Two of these per lamp, 100,000 a year, lock a bracket's arms to a solar flood light so that it keeps its tilt in a gale. Each must pass 1.5 N m from arm to body when its knob clamps with only 150 N.

Datum: centre of the arm's eye, on the arm's outer face, z outward.
- Arm: steel, 2.5 mm thick. Eye radius 8.5 mm with a 6.6 mm hole; the neck is 14 mm wide at the eye and widens to 20 mm at 25 mm from it.
- Body boss behind the arm: 24 face teeth, mid-plane z -3.7, radius 9 to 10.9, 1.2 mm deep in mesh, flanks 30 degrees off the axis. A smooth rim 24.4 mm across surrounds them, its face at z -3. Inside them a hub 11.2 mm across backs the arm's eye, its face at z -2.5.
- Knob: a 14.4 mm face with an M6 screw. The screw's reach allows at most 7 mm between arm and knob.

It stays outdoors, and the owner handles it.

The cap works as a key. It grips the arm's outline on one side and the boss's teeth on the other, so the torque doesn't rest on friction. At 10 mm radius, 150 N holds 150 / tan 30° x 0.010 = 2.6 N m, against 1.5.

It is a PC-ABS moulding, 25.6 mm across and 6 mm high above the arm. A skirt 2.8 mm deep surrounds the eye, with a gap shaped to the arm and 0.2 mm of play. Sixteen of the 24 tooth places are used; the arm passes through the rest. The teeth have 0.04 mm of play on each flank, so at nominal sizes the knob clamps the arm first. That is only 0.04 / tan 30° = 0.07 mm of height. If a thin arm and the mouldings' scatter use it up, the teeth seat first: the key still passes the torque, but the arm may rattle. The first caps are to be tried on the thinnest arms.

The clamp force runs down a central tube onto the eye. Round the tube the cap is cored 3.5 mm deep between six ribs, which leaves a 2.5 mm roof. The ring outside the core carries the teeth and stays over 4 mm thick, so it can show sink marks; the gate belongs there, with a long packing time. The outer edge is rounded to 3.5 mm for the hand.

CAD program (FreeCAD, mm):

```python
"""Pivot cap. Origin on the bracket's eye. Its skirt is keyed on the arm, which leaves toward -y, and ends in 16 teeth that mesh with the boss's."""

import FreeCAD as App
import Part
from FreeCAD import Vector
from math import atan2, cos, radians, sin, sqrt, tan

WALL = 2.5
TEETH, TOOTH_FLANK = 24, 30  # the boss's ring of face teeth, in steps of 15 degrees, and their flanks' angle off the axis
PIVOT_X = 140.5
PIVOT_R = 12.2
PIVOT_BORE = 6.4
HUB_R = 5.8
TILT_X, TILT_TEETH, TILT_PLAY = PIVOT_X - 1.2, (9, 10.9, 1.2), 0.04  # middle plane; inner and outer radius, depth in mesh; play lets the arm be clamped first
STRIP_W = 20
STRIP_T = 2.5
NECK_L = 25
NECK_W = 14
EYE_R = 8.5
CAP_R, CAP_L, CAP_EDGE_R, CAP_SKIRT, CAP_PLAY = 12.8, 6, 3.5, STRIP_T + 0.3, 0.2

DRAFT = tan(radians(1))
Z = Vector(0, 0, 1)


def arm_outline(z, play):
    """Origin on the eye; the arm runs toward -y. Outline of its eye and neck at z, widened by play."""
    fillet = 4
    slope = atan2((STRIP_W - NECK_W) / 2, NECK_L)
    normal = Vector(cos(slope), sin(slope), 0)
    along = Vector(sin(slope), -cos(slope), 0)

    # the fillet between the eye and the neck's side
    across = NECK_W / 2 * cos(slope) + fillet
    center = normal * across + along * sqrt((EYE_R + fillet) ** 2 - across**2)
    to_eye = center * (-1 / center.Length)
    to_middle = to_eye - normal
    to_middle.normalize()
    r = fillet - play

    right = [
        center + to_eye * r,
        center + to_middle * r,
        center - normal * r,
        center - normal * r + along * NECK_L,
    ]
    left = [Vector(-p.x, p.y, z) for p in right]
    right = [Vector(p.x, p.y, z) for p in right]
    curves = [
        Part.Arc(right[0], Vector(0, EYE_R + play, z), left[0]),
        Part.Arc(left[0], left[1], left[2]),
        Part.LineSegment(left[2], left[3]),
        Part.LineSegment(left[3], right[3]),
        Part.LineSegment(right[3], right[2]),
        Part.Arc(right[2], right[1], right[0]),
    ]
    return Part.Wire([c.toShape() for c in curves])


mesh = TILT_X - PIVOT_X - STRIP_T


def tooth_section(radius):
    """Section of a tooth that points down from the skirt, with the middle of its flanks on z = mesh."""
    lean = tan(radians(TOOTH_FLANK))
    half = radius * tan(radians(90 / TEETH)) - TILT_PLAY
    root, tip = CAP_SKIRT + mesh, TILT_TEETH[2] / 2
    points = [Vector(radius, s * (half - z * lean), mesh - z) for s, z in ((-1, root), (1, root), (1, tip), (-1, tip))]
    return Part.makePolygon(points + points[:1])


height = CAP_L + CAP_SKIRT
cap = Part.makeCone(CAP_R, CAP_R - height * DRAFT, height, Vector(0, 0, -CAP_SKIRT))
cap = cap.makeFillet(CAP_EDGE_R, [e for e in cap.Edges if e.BoundBox.ZMin > CAP_L - 0.1])

# the seat of the arm widens toward the rim of the skirt
seat = Part.makeLoft(
    [arm_outline(-CAP_SKIRT, CAP_PLAY + CAP_SKIRT * DRAFT), arm_outline(0, CAP_PLAY)],
    True,  # solid
    True,  # ruled
)
cap = cap.cut(seat)

inner, outer, _ = TILT_TEETH
tooth = Part.makeLoft([tooth_section(inner), tooth_section(outer)], True)
teeth = [
    tooth.rotated(Vector(), Z, 90 + 360 * (step + 0.5) / TEETH)
    for step in range(-TEETH // 3, TEETH // 3)
]
cap = cap.fuse(teeth)

# cored between six ribs
depth = CAP_L - WALL
core = Part.makeCone(EYE_R, EYE_R - depth * DRAFT, depth)
core = core.cut(Part.makeCone(HUB_R - 0.6, HUB_R - 0.6 + depth * DRAFT, depth))
foot, top = 1.4 / 2, 1.4 / 2 + depth * DRAFT
section = Part.makePolygon([
    Vector(-PIVOT_R, -foot, 0),
    Vector(-PIVOT_R, foot, 0),
    Vector(-PIVOT_R, top, depth),
    Vector(-PIVOT_R, -top, depth),
    Vector(-PIVOT_R, -foot, 0),
])
rib = Part.Face(section).extrude(Vector(2 * PIVOT_R, 0, 0))
for angle in (0, 60, 120):
    core = core.cut(rib.rotated(Vector(), Z, angle))
cap = cap.cut(core)

cap = cap.cut(Part.makeCone(PIVOT_BORE / 2 + 0.1, PIVOT_BORE / 2, CAP_L))

result = cap
Part.show(result)
```
